- Carries a finger's middle segment on the hinge below it.
- Datum: hinge axis x in the finger's middle plane, z toward the tip, -y the pad side.
- Drive: a barrel 11.925 mm across with flats 11.025 mm apart, facing ±z, pressed in from +x; its last 0.7 mm is a round collar.
- Middle segment: two recesses 6.6 mm wide along x, from y = ±3.45 outward, inner corners 1.05 mm in radius, roof at z = 9.6. Cross-holes of 1.6 mm at (y, z) = (±6.1, 7.85). Its skin is about 7.7 mm from the middle.
- Lower segment: slot with 7.1 mm free along x, floor 7.5 mm below the axis; its front edge there is at y = -5.1 and runs out in a 1.55 mm radius to a ledge 8.8 mm below the axis. The joint bends from 4° backward to 96° forward.
- Torque: 0.55 N m peak.
- Quantity: 1,000 a year.

Two things compete here: a grip on the segment above, and free passage past the segment below at full bend. I mill the ring from 7075 plate with one outline through its 6.5 mm width.

The eye is 7.2 mm in radius, with 1.25 mm of wall outside the barrel. Two ears reach up into the recesses. They start at y = 4.5, where the recess corners end, and stop at 7.6, inside the skin. Their tops meet the roof at 9.6. M1.4 threads, drawn as plain 1.4 mm holes, take screws through the cross-holes.

At 96° the front ear passes the lower segment's edge, so its underside lies at z = 6 and its lower outside corner is rounded to 0.6 mm. Even so, only 0.04 mm is left at the edge's radius, which first samples have to confirm. The ears therefore stand on necks 1.4 mm thick. Each carries 550 / 12.2 = 45 N, which gives about 5 MPa of pull and 19 MPa of bending.

A 0.7 mm counterbore stops the barrel's collar.

The part in CadQuery (millimetres):

```python
"""Middle ring."""

from math import sqrt
import cadquery as cq

RING_W = 6.5
RING_R = 7.2
EAR_IN = 4.5
EAR_NECK = 5.9
EAR_OUT = 7.6
EAR_LOW = 6
EAR_TOP = 9.6
EAR_SCREWS = [(-6.1, 7.85), (6.1, 7.85)]
REDUCER_D = 12
REDUCER_FLATS = 11
BARREL_D = REDUCER_D - 0.1
BARREL_COLLAR, EYE_LEAD = 0.7, 0.3  # the flats end at a collar, which stops on the floor of the eye's counterbore
SMALL_R = 1.05
LARGE_R = 3.1


def section_plane():
    """The ring's back face, looking along its axis."""
    return cq.Workplane("YZ", origin=(-RING_W / 2, 0, 0))


def barrel():
    """The reducer's output barrel: round, with two driving flats."""
    r, flat = BARREL_D / 2, REDUCER_FLATS / 2
    y = sqrt(r**2 - flat**2)
    return (
        section_plane()
        .moveTo(-y, -flat)
        .lineTo(y, -flat)
        .threePointArc((r, 0), (y, flat))
        .lineTo(-y, flat)
        .threePointArc((-r, 0), (-y, -flat))
        .close()
        .extrude(RING_W)
        .edges("|X")
        .fillet(LARGE_R)
    )


# where the ears leave the ring
z_in, z_neck = [sqrt(RING_R**2 - y**2) for y in (EAR_IN, EAR_NECK)]

ring = (
    section_plane()
    .moveTo(EAR_IN, z_in)
    .lineTo(EAR_IN, EAR_TOP)
    .lineTo(EAR_OUT, EAR_TOP)
    .lineTo(EAR_OUT, EAR_LOW)
    .lineTo(EAR_NECK, EAR_LOW)
    .lineTo(EAR_NECK, z_neck)
    .threePointArc((0, -RING_R), (-EAR_NECK, z_neck))
    .lineTo(-EAR_NECK, EAR_LOW)
    .lineTo(-EAR_OUT, EAR_LOW)
    .lineTo(-EAR_OUT, EAR_TOP)
    .lineTo(-EAR_IN, EAR_TOP)
    .lineTo(-EAR_IN, z_in)
    .threePointArc((0, RING_R), (EAR_IN, z_in))
    .close()
    .extrude(RING_W)
)

# inner corners of the ears, then their lower outer corners
ring = (
    ring.edges("|X")
    .filter(lambda e: abs(e.Center().y) < EAR_NECK + 0.1 and e.Center().z < EAR_LOW + 0.1)
    .fillet(SMALL_R)
)
ring = (
    ring.edges("|X")
    .filter(lambda e: abs(e.Center().y) > EAR_OUT - 0.01 and e.Center().z < EAR_LOW + 0.1)
    .fillet(0.6)
)

ring = ring.cut(barrel())
ring = ring.cut(section_plane().pushPoints(EAR_SCREWS).circle(1.4 / 2).extrude(RING_W))

# the eye's mouth
ring = ring.cut(
    cq.Workplane("YZ", origin=(RING_W / 2, 0, 0)).circle(REDUCER_D / 2).extrude(-BARREL_COLLAR)
)
ring = (
    ring.faces(">X")
    .edges("%CIRCLE")
    .filter(lambda e: abs(e.radius() - REDUCER_D / 2) < 0.01)
    .chamfer(EYE_LEAD)
)

result = ring
```
